Six posts hold the upper deck of a small flying robot 29.5 mm above its lower deck, beside and beyond the battery. An M3 screw enters each post from either end, by 5.1 mm from below and by up to 6.5 mm from above. Four of the posts also anchor the clamps of the tubes that join the tracks to the hull, so a flat landing pulls each of them with about 100 N. These stand 31 mm from the centre line, and the battery's side is at 26 mm. The posts sit under covers but may get damp. At 50 robots a year, that makes 300 posts.

Landing loads pull on these posts, so I want metal threads and not inserts in plastic. Aluminium 6061 is light enough and turns quickly from 5 mm bar.

A 5 mm diameter leaves 1 mm round the M3 thread and stands 2.5 mm clear of the battery. At the thread the section is π/4 × (5² − 3²) = 12.6 mm², so 100 N gives only 8 MPa. A thinner post would save little and leave too little wall round the thread.

The length of 29.5 mm sets the decks' spacing. A 2.5 mm hole runs right through, and both ends are tapped 7.5 mm deep, which leaves 1 mm beyond the longer screw's tip. Both ends are alike, so a post can't be fitted the wrong way up. Small chamfers keep the rims from cutting into the decks, and anodising protects the posts from damp.

CAD program (FreeCAD, mm):

```python
"""Deck standoff."""

import FreeCAD as App
import Part
from FreeCAD import Vector

DECK_Z, DECK_T = 104, 3
KEEL_Z = DECK_Z + DECK_T
UPPER_DECK_Z = 136.5
STANDOFF_D = 5
PITCH = {2: 0.4, 2.5: 0.45, 3: 0.5, 4: 0.7, 5: 0.8}
LEAD_IN = 0.3


def rod(d, low, high):
    return Part.makeCylinder(d / 2, abs(high - low), Vector(0, 0, min(low, high)))


STANDOFF_L, STANDOFF_THREAD = UPPER_DECK_Z - KEEL_Z, 7.5
length = STANDOFF_L
size = 3

post = Part.makeCylinder(STANDOFF_D / 2, length)
post = post.makeChamfer(LEAD_IN, [e for e in post.Edges if isinstance(e.Curve, Part.Circle)])
post = post.cut(rod(size - PITCH[size], 0, length))
post = post.cut([rod(size, 0, STANDOFF_THREAD), rod(size, length - STANDOFF_THREAD, length)])

result = post
Part.show(result)
```
